Design the moving cylinder tube that lifts a 400 kg saw frame along a fixed 80 mm column. Heights are from the frame's beam top.

- **Outside:** a flange bored 110.1 mm is screwed onto the beam. The tube comes down through a 110.05 mm bore (0 to -10) into a 109.55 mm ring (-295 to -340). The plate under the ring mustn't be touched.
- **Inside:** a 90 mm piston, 94 mm long with the column's end, travels 374 mm. Above its foot, a grease groove spans 22 to 34 mm and the seal starts at 62 mm.
- **Ends:** an 80 mm gland below, M95x2 over 30 mm, greased 56 mm above its foot; a cap above, M110x2 over 22 mm, on a 97 x 2 O-ring.
- **Load:** 35 bar above the piston, which stops the gland at full lift. Air below it must breathe through an M5 filter.

Coolant and chips; 400 a year.

The stroke sets the length: gland 80, travel 374, piston with column end 94, and 25 mm to spare under the cap make 573 mm. The foot ends 5 mm above the plate, so the flange alone bears.

- **Tube:** cold-drawn S355, turned, 110 outside and 90 inside. The bore is honed after the flange is welded on, because the weld distorts it.
- **Strength:** the wall is thinnest beside the O-ring, 3 mm: 3.5 MPa x 101 / (2 x 3) = 59 MPa. At full lift, 22.3 - 3.9 = 18.4 kN pulls on the 2180 mm² behind the gland's thread: 8 MPa.
- **Outside stepped to 109.5 mm over the lower 315 mm:** it drops freely through the upper bore and fits only in the ring.
- **M5 vent 83 mm up:** just above the gland, so the air room breathes until the piston arrives.
- **M6 grease holes 56 and 110 mm up:** one feeds the gland, the other the piston's groove at full lift. The seal never comes below 142 mm.

The model, in CadQuery:

```python
"""Lift barrel. z = 0 is its foot, 335 mm below the beam's top; SLEEVE_Z, BARREL_Z and BEAM_Z are heights over the machine's floor."""

import math
import cadquery as cq

LEAD_IN = 1.5
SLEEVE_Z, BARREL_GAP = 858, 5  # the sleeve plate's face; the barrel seats on its flange alone, and its foot ends clear of that plate
BARREL_D = 110
BARREL_BORE = 90
BARREL_Z = (SLEEVE_Z + BARREL_GAP, 1436)
GLAND_LONG = 80
GLAND_GREASE_Z = 56
PISTON_GREASE_Z = 30
BARREL_FOOT_D = 109.5  # below the beam's top, whose bore its paint must pass
PLATE = 10
BEAM_Z = (1048, 1198)

BARREL_LONG = BARREL_Z[1] - BARREL_Z[0]
GLAND_THREAD = 30
GLAND_D, BARREL_PITCH, CAP_SEAL, CAP_SEAL_DEEP = 95, 2, (97, 2), 1.55
BARREL_STEP = BEAM_Z[1] - BARREL_Z[0] - 2 * PLATE
BARREL_FOOT = [(BARREL_FOOT_D - 3, 0), (BARREL_FOOT_D, 3), (BARREL_FOOT_D, BARREL_STEP), (BARREL_D, BARREL_STEP + 3)]
BARREL_OUTSIDE = [*BARREL_FOOT, (BARREL_D, BARREL_LONG - LEAD_IN), (BARREL_D - 2 * LEAD_IN, BARREL_LONG)]
CAP_SEAL_SEAT = (CAP_SEAL[0] + 2 * CAP_SEAL[1], BARREL_LONG - CAP_SEAL_DEEP)  # the oil presses the O-ring against its wall
BARREL_MOUTH = [(CAP_SEAL_SEAT[0], BARREL_LONG), CAP_SEAL_SEAT, (BARREL_BORE + 3, CAP_SEAL_SEAT[1]), (BARREL_BORE, CAP_SEAL_SEAT[1] - 4)]
BARREL_RELIEF = (GLAND_D + 1, (GLAND_THREAD - 2 * BARREL_PITCH, GLAND_THREAD))
BARREL_VENT = (0, GLAND_LONG + 3)  # the room under the piston breathes through a filter
BARREL_NIPPLES = [(-45, z) for z in (GLAND_GREASE_Z, GLAND_LONG + PISTON_GREASE_Z)]
BARREL_BORES = [(BARREL_VENT, 5, 12), *[(at, 6, 12) for at in BARREL_NIPPLES]]  # (angle, z), thread, depth: each opens into the bore

relief_d, (relief_low, relief_high) = BARREL_RELIEF
profile = [
    *BARREL_OUTSIDE,
    *BARREL_MOUTH,
    (BARREL_BORE, relief_high),
    (relief_d, relief_high),
    (relief_d, relief_low),
    (GLAND_D, relief_low),
    (GLAND_D, 0),
]
piece = (
    cq.Workplane("XZ")
    .polyline([(d / 2, z) for d, z in profile])
    .close()
    .revolve(360, (0, 0), (0, 1))
)

for (angle, z), d, depth in BARREL_BORES:
    x, y = math.cos(math.radians(angle)), math.sin(math.radians(angle))
    mouth = cq.Plane((BARREL_FOOT_D / 2 * x, BARREL_FOOT_D / 2 * y, z), xDir=(0, 0, 1), normal=(x, y, 0))
    piece = piece.cut(cq.Workplane(mouth).circle(d / 2).extrude(-depth))

result = piece
```
